- Purpose: the hinge pin of hand shears. It also sets how hard two cutting plates rub together.
- Datum: the plane where the plates meet.
- Behind it: a 3 mm blade with an 8.1 mm bore, turning on the bolt. Then a disc spring, 16 × 8.2 mm, which must be held 0.45 mm high to press with 160 N.
- In front: a 5 mm hook, tapped M8 × 1 from 1.2 mm to 5 mm, with an open pocket of 13 mm diameter before the thread. A thin M8 × 1 nut, 4 mm high, is tightened on the hook with about 12 N m.
- Adjusted from behind with an ordinary hand tool, held still while the nut is tightened.
- Nothing may stand more than 9 mm behind the datum.
- Side load from the blade: up to 1,950 N, with the blade swinging 32° at every cut. Sap and grit get in.
- 40,000 a year.

The blade turns on this part under load, so the journal must be hard and the thread tough. Case-hardening steel 16MnCr5 gives both: head and journal are hardened and the thread stays soft. Cold heading and thread rolling suit the volume; only the journal is ground.

At 8.06 mm the journal leaves 0.04 mm of play. It bears on about 2.5 mm of the bore, so the pressure is 1,950 / (8.06 × 2.5) = 97 MPa. It ends 0.2 mm short of the hook, and the open pocket lets it move in as the plates wear.

The 17 mm head covers the whole disc spring. It is 3 mm high with a 1.5 mm rounded edge, and ends 6.5 mm behind the datum. A 4 mm hexagon socket lets a key set the bolt and hold it against the nut. The tip stands 0.8 mm out of the nut, with a 1 mm chamfer for starting the thread.

The model, in CadQuery:

```python
"""Pivot bolt."""

import math

import cadquery as cq

PIVOT_THREAD = 8
JOURNAL_D = 8.06
JOURNAL_TO = -0.2
BOLT_HEAD_D, BOLT_HEAD_H, BOLT_HEAD_R, BOLT_ROOT_R, BOLT_KEY, BOLT_KEY_DEPTH = 17, 3, 1.5, 0.2, 4, 2.5
DISC_H = 0.45
BOLT_TIP, BOLT_CHAMFER = 9.8, 1
BLADE_T = 3
BOLT_SEAT = -BLADE_T - DISC_H

journal_root = cq.selectors.BoxSelector(
    (-JOURNAL_D, -JOURNAL_D, BOLT_SEAT - 0.1),
    (JOURNAL_D, JOURNAL_D, BOLT_SEAT + 0.1),
    boundingbox=True,
)

bolt = (
    cq.Workplane("XY", origin=(0, 0, BOLT_SEAT - BOLT_HEAD_H))
    .circle(BOLT_HEAD_D / 2)
    .extrude(BOLT_HEAD_H)
    .faces(">Z")
    .workplane()
    .circle(JOURNAL_D / 2)
    .extrude(JOURNAL_TO - BOLT_SEAT)
    .edges(journal_root)
    .fillet(BOLT_ROOT_R)
    .faces("<Z")
    .edges()
    .fillet(BOLT_HEAD_R)
    .faces(">Z")
    .workplane()
    .circle(PIVOT_THREAD / 2)
    .extrude(BOLT_TIP - JOURNAL_TO)
    .faces(">Z")
    .edges()
    .chamfer(BOLT_CHAMFER)
)

key = (
    cq.Workplane("XY", origin=(0, 0, BOLT_SEAT - BOLT_HEAD_H))
    .polygon(6, BOLT_KEY / math.cos(math.pi / 6))
    .extrude(BOLT_KEY_DEPTH)
)

result = bolt.cut(key)
```
